This finger swings on a fixed pin at the front of an air gripper and carries the user's jaw. One drawing must serve both sides, the second finger turned half round the cylinder axis. Datum: pivot axis, at mid thickness.
- It turns in a slot 6.5 mm wide, on a pressed-in bush 4.02 mm outside and 6 mm long.
- A 3 mm roller drives it, on a pin that crosses the cylinder axis, 7 mm inward of the pivot. The pin slides from 2.6 mm ahead of the pivot to 0.6 mm behind.
- The finger must then stand at least 15° out and at least 5° in.
- Both fingers' drive ends share a 3.8 mm slot in the rod head, half each.
- Jaws screw to either face with M2.5 screws, 8.3 and 14 mm ahead. The inner face lies 2 mm inward of the pivot.
- The roller presses with up to 29 N, 180 cycles a minute.
- We make 40,000 a year.

A bell crank does this: a bar 4 mm thick and 6.4 mm wide, a round hub, and a forked arm toward the roller. At 40,000 a year I mould it in 420 stainless, then harden it against the roller.

The arm is 1.6 mm thick and starts 0.1 mm off the middle plane, so two like fingers pass each other in the shared slot. A gusset joins it to the bar.

A fork aimed at the pivot would give 20.4° out but only 4.9° in. Setting its line 0.5 mm toward the tip gives 16.5° and 9.0°. The fork is milled 3.05 mm wide, with a lead-in at its mouth.

Slides form both jaw faces, so these are flat and without draft. The seam across the inner face is sunk 0.05 mm, 6 mm from the pivot, to keep flash off the jaw. The sides are ground to leave 0.1 mm of play, and the bush seat is ground to 4 mm.

The part in CadQuery (millimetres):

```python
"""Finger."""

from math import radians, tan
import cadquery as cq

JAW_THREAD = 2.5
LEAD_IN = 0.3  # chamfer on the bush seat and at the fork's mouth
PLAY = 0.05  # on the diameter of a running fit
FINGER_L, FINGER_W, FINGER_T = 17, 4, 6.4
HUB_D, HUB_BLEND, FINGER_EDGE, TIP_CORNER = 6.4, 1, 0.25, 0.35
FINGER_DRAFT = 0.5  # on hub and tip; the two jaw faces are flat and square
SEAM_AT, SEAM_W, SEAM_DEPTH = 6, 0.2, 0.05  # from the pivot: the sunk seam at which the gripping face ends
JAW_HOLE_FIRST, JAW_HOLE_PITCH = 3, 5.7  # two M2.5 x 0.45 for the user's jaw
JAW_MOUTH_OUT, JAW_MOUTH_IN = 3, 2.7
ARM_GAP, ARM_T = 0.1, 1.6  # the arm lies beside the middle plane, so that two like fingers overlap
ARM_FRONT, ARM_L, ARM_CORNER = 3.3, 9, 1.5
GUSSET_TOP, GUSSET_ROOT, GUSSET_FOOT, GUSSET_BLEND = 4.9, 1.5, 4, 0.3
ARM_BACK = 2.3
ROLLER_D = 3
FORK_OFFSET, FORK_W, FORK_ROOT = 0.5, ROLLER_D + PLAY, 6.5
BUSH_SEAT_D = 4
JAW_HOLES = [-FINGER_L + JAW_HOLE_FIRST + k * JAW_HOLE_PITCH for k in range(2)]


def upright(edge):
    """Whether an edge runs along Z, give or take the draft."""
    return abs(edge.tangentAt(0.5).z) > 0.9


def finger_blank(stock=0.0):
    """The moulded finger, with stock on its sides, in its bore and in its fork. Hub and tip part at the arm's
    inner face; a slide forms each jaw face, so that no parting line or draft lies under the user's jaw."""
    half = FINGER_T / 2 + stock
    drafts = [(abs(z - ARM_GAP) * tan(radians(FINGER_DRAFT)), z) for z in (-half, ARM_GAP, half)]

    # Inner arm with its gusset
    arm = (
        cq.Workplane("XY", origin=(0, 0, ARM_GAP))
        .polyline([(ARM_BACK, 0), (ARM_BACK, ARM_L), (-ARM_FRONT, ARM_L), (-ARM_FRONT, GUSSET_FOOT),
                   (-GUSSET_TOP, GUSSET_ROOT), (-GUSSET_TOP, 0)])
        .close()
        .extrude(ARM_T)
        .edges("|Z").filter(lambda e: e.Center().y > HUB_D / 2).fillet(ARM_CORNER)
        .faces(">Z").edges().fillet(FINGER_EDGE)
    )

    # Bar and hub
    hub = (
        cq.Workplane("XZ")
        .polyline([(0, -half), *[(HUB_D / 2 - lean, z) for lean, z in drafts], (0, half)])
        .close()
        .revolve(360, (0, 0), (0, 1))
    )
    blank = (
        cq.Workplane("XZ", origin=(0, FINGER_W / 2, 0))
        .polyline([(0, -half), *[(lean - FINGER_L, z) for lean, z in drafts], (0, half)])
        .close()
        .extrude(FINGER_W)
        .union(hub)
        .edges().filter(lambda e: upright(e) and -HUB_D / 2 < e.Center().x < 0).fillet(HUB_BLEND)
        .edges().filter(lambda e: upright(e) and e.Center().x < -FINGER_L / 2).fillet(TIP_CORNER)
        .faces("<Z or >Z").edges().fillet(FINGER_EDGE)
    )

    # Blend where the arm leaves the hub and the bar
    root = cq.selectors.BoxSelector(
        (-GUSSET_TOP, FINGER_W / 2 - 0.05, ARM_GAP - 0.05),
        (ARM_BACK + 0.05, HUB_D / 2 + 0.05, ARM_GAP + ARM_T + 0.05),
        boundingbox=True,
    )
    blank = (
        blank.union(arm)
        .edges(root)
        .filter(lambda e: e.geomType() == "LINE" or e.Center().z > ARM_GAP + 0.05)
        .fillet(GUSSET_BLEND)
    )

    # Seam across the gripping face, sunk so that the slide's flash stays below it
    seam = cq.Workplane("XY", origin=(-SEAM_AT, FINGER_W / 2, 0)).box(SEAM_W, 2 * SEAM_DEPTH, 2 * half)

    # Fork for the roller, with a lead-in at its mouth
    r = FORK_W / 2 - stock
    flare_from = ARM_L - LEAD_IN - stock
    flare = FORK_W / 2 + 2 * LEAD_IN
    fork = (
        cq.Workplane("XY", origin=(-FORK_OFFSET, 0, ARM_GAP))
        .moveTo(-r, FORK_ROOT)
        .lineTo(-r, flare_from)
        .lineTo(-flare, ARM_L + LEAD_IN)
        .lineTo(flare, ARM_L + LEAD_IN)
        .lineTo(r, flare_from)
        .lineTo(r, FORK_ROOT)
        .threePointArc((0, FORK_ROOT - r), (-r, FORK_ROOT))
        .close()
        .extrude(ARM_T)
    )
    blank = blank.cut(seam).cut(fork)

    # Seat of the pivot bush
    for plane, z in (("XY", half), ("YX", -half)):
        blank = (
            blank.copyWorkplane(cq.Workplane(plane, origin=(0, 0, z)))
            .pushPoints([(0, 0)])
            .cskHole(BUSH_SEAT_D - 2 * stock, BUSH_SEAT_D + 2 * (LEAD_IN + stock), 90, half)
        )
    return blank


result = (
    finger_blank()
    .copyWorkplane(cq.Workplane("XZ", origin=(0, -FINGER_W / 2, 0)))
    .pushPoints([(x, 0) for x in JAW_HOLES])
    .cskHole(JAW_THREAD, JAW_MOUTH_OUT, 90, FINGER_W / 2)
    .copyWorkplane(cq.Workplane("ZX", origin=(0, FINGER_W / 2, 0)))
    .pushPoints([(0, x) for x in JAW_HOLES])
    .cskHole(JAW_THREAD, JAW_MOUTH_IN, 90, FINGER_W / 2)
)
```
